Abrasive slurry, up to 250 ml/min at under 1 bar and pH 7 to 11, has to get down through a fixed bridge to a feed block that travels with the machine's head, and this part carries it. With the head up and the floor of the block's socket as datum, the socket is 8.1 mm wide and 17 mm deep over a 6 mm passage, the bridge fills the height from 89 to 127 mm with a 13.5 mm hole on the same vertical axis, and room ends at 440 mm. The head descends by up to 194 mm; at the top a push-in elbow, 14 mm in diameter, grips 16 mm of an 8 mm tube and joins it to a hose of 6 mm bore, and 25 machines a year need one part each.

The pipe slides through the bridge at every stroke, so it must stay straight; a soft hose would rub in the hole. A length of drawn tube, 8 mm outside, passes with 2.75 mm to spare all round.

Its length follows from the elbow, which is too wide for the hole and must stay above the bridge. With the head fully down, the bridge's top comes level with 127 + 194 = 321 mm on the pipe. The elbow grips the last 16 mm, so at 350 mm its lower end is at 334 mm and clears the bridge by 13 mm.

The wall is 1 mm. That gives a 6 mm bore, equal to the hose and to the block's passage, so the pipe does not narrow the line.

I chose 316 stainless because it withstands the slurry and can be soldered into the block, with 0.05 mm all round for the solder. The tube is only sawn to length, deburred inside and out, so that its end does not cut the elbow's O-ring, and passivated.

CAD program (FreeCAD, mm):

```python
"""Riser pipe."""

import FreeCAD as App
import Part
from FreeCAD import Vector

RISER_L = 350
PIPE_D = 8
PIPE_WALL = 1


def pipe(length):
    outer = Part.makeCylinder(PIPE_D / 2, length)
    bore = Part.makeCylinder(PIPE_D / 2 - PIPE_WALL, length)
    return outer.cut(bore)


riser = pipe(RISER_L)

result = riser
Part.show(result)
```
